The hollow bridge of a small robot is open at its left end, where a junction box for the heater's wiring must also hang. One part closes the end and carries the box.

Datum: middle of the beam's end, x to the front, y up, in mm.

- Beam end: 104 × 122. M3 threads, 8 deep, at (16, ±45) and (−48, ±55.5).
- Junction box: flat back, 80 × 105, centred at (−3, −5.5). Two M3 screws come from inside it at (−3, 30.5) and (−3, −41.5), and reach 3.5 past its back.
- Cables pass into the box at (−17, −39.5) through a bush that needs a 16 hole.
- The box with its leads weighs under 0.5 kg.
- 200 a year; indoor use, visible from the side.

Two of the beam's screws, at (16, ±45), lie under the box, so their heads must be flush. I countersink all four. An M3 head sinks about 1.7 mm, which a 3 mm plate takes with material left under it.

The same 3 mm gives the box's screws six turns of M3 thread. That is plenty for half a kilogram, and no nuts are needed behind the plate, where nobody could hold them once the beam is closed.

The plate is flat, 104 × 122 mm like the beam's end, with 1 mm corners. It is laser-cut from aluminium sheet with the 16 mm cable hole, then countersunk and tapped. Tumbling takes off the sharp edges before powder coating.

The part in build123d (millimetres):

```python
"""Bridge left cap."""

from types import SimpleNamespace
from build123d import *

UP = (0, 0, 1)
RIGHT = (1, 0, 0)
FRONT = (0, -1, 0)
SIDES = (-1, 1)
UNDER = (Align.CENTER, Align.CENTER, Align.MAX)
CLEAR = {2: 2.4, 3: 3.4, 4: 4.5, 5: 5.5, 8: 9}
DECK_Z = 120
PLATE_T = 8
GUIDE_12 = SimpleNamespace(rail_w=12, rail_h=8, pitch=25, sink=4.5, high=13, gap=3, wide=27, long=34.7, steel=21.7, holes=(15, 20), deep=3.5)
POST_H = 196
BRIDGE_H = 122
BRIDGE_FRONT = 480
BRIDGE_CAP = 3
BRIDGE_D = 104
BRIDGE_WEB = 32
BRIDGE_LIP = (12, 8)
BRIDGE_Z = DECK_Z + POST_H
BRIDGE_BACK = BRIDGE_WEB - BRIDGE_D
X_AT = -3
X = SimpleNamespace(
    frame=Plane((0, BRIDGE_FRONT + BRIDGE_WEB, BRIDGE_Z + BRIDGE_H / 2), RIGHT, FRONT), travel=(-150 - X_AT, 150 - X_AT), at=X_AT, teeth=20, motor=-190, end=205,
    guide=GUIDE_12, rails=(-33.3, 33.3), rail_l=400, rail_x=0, blocks=26, clamp=-3, flag=6, end_screws=(-38, 38), bumpers=(-33.3, 33.3))
CAP_SCREWS = [(s * y, z) for s in SIDES for y, z in ((45, -PLATE_T / 2), (55.5, BRIDGE_BACK + BRIDGE_LIP[1] / 2))]
JUNCTION_AT = (535, 371.5)
JUNCTION_MOUNTS = [(0, -36), (0, 36)]
JUNCTION_WAY = (-14, -34)
JUNCTION_WAY_D = 16


def facing(points, way=UP):
    """A place at each point, its z axis along way."""
    return [Plane(point, z_dir=way).location for point in points]


def pad(size, radius, z, centres=((0, 0),), mode=Mode.ADD):
    """Rectangles with round corners between two heights."""
    with BuildSketch(Plane.XY.offset(z[0]), mode=Mode.PRIVATE) as outline:
        with Locations(*centres):
            RectangleRounded(*size, radius)
    extrude(outline.sketch, z[1] - z[0], mode=mode)


def drill(points, d, depth, way=UP):
    """Holes whose mouths lie at the points and look along way."""
    with Locations(*facing(points, way)):
        Cylinder(d / 2, depth, align=UNDER, mode=Mode.SUBTRACT)


def funnel(points, d, mouth, way=UP):
    with Locations(*facing(points, way)):
        Cone(d / 2, mouth / 2, (mouth - d) / 2, align=UNDER, mode=Mode.SUBTRACT)


def countersink(points, m, depth, way=UP):
    """For ISO 10642 heads."""
    drill(points, CLEAR[m], depth, way)
    funnel(points, CLEAR[m], 2.24 * m, way)


def bridge_cap():
    """About the middle of the beam's end; the bridge's front lies at +x."""
    pad((BRIDGE_D, BRIDGE_H), 1, (0, BRIDGE_CAP))
    countersink([(z - BRIDGE_WEB + BRIDGE_D / 2, y, BRIDGE_CAP) for y, z in CAP_SCREWS], 3, BRIDGE_CAP)


dx, dy = BRIDGE_FRONT + BRIDGE_D / 2 - JUNCTION_AT[0], JUNCTION_AT[1] - X.frame.origin.Z
with BuildPart() as cap:
    bridge_cap()
    drill([(x + dx, y + dy, BRIDGE_CAP) for x, y in JUNCTION_MOUNTS], 3, BRIDGE_CAP)
    drill([(JUNCTION_WAY[0] + dx, JUNCTION_WAY[1] + dy, BRIDGE_CAP)], JUNCTION_WAY_D, BRIDGE_CAP)

result = cap.part
```
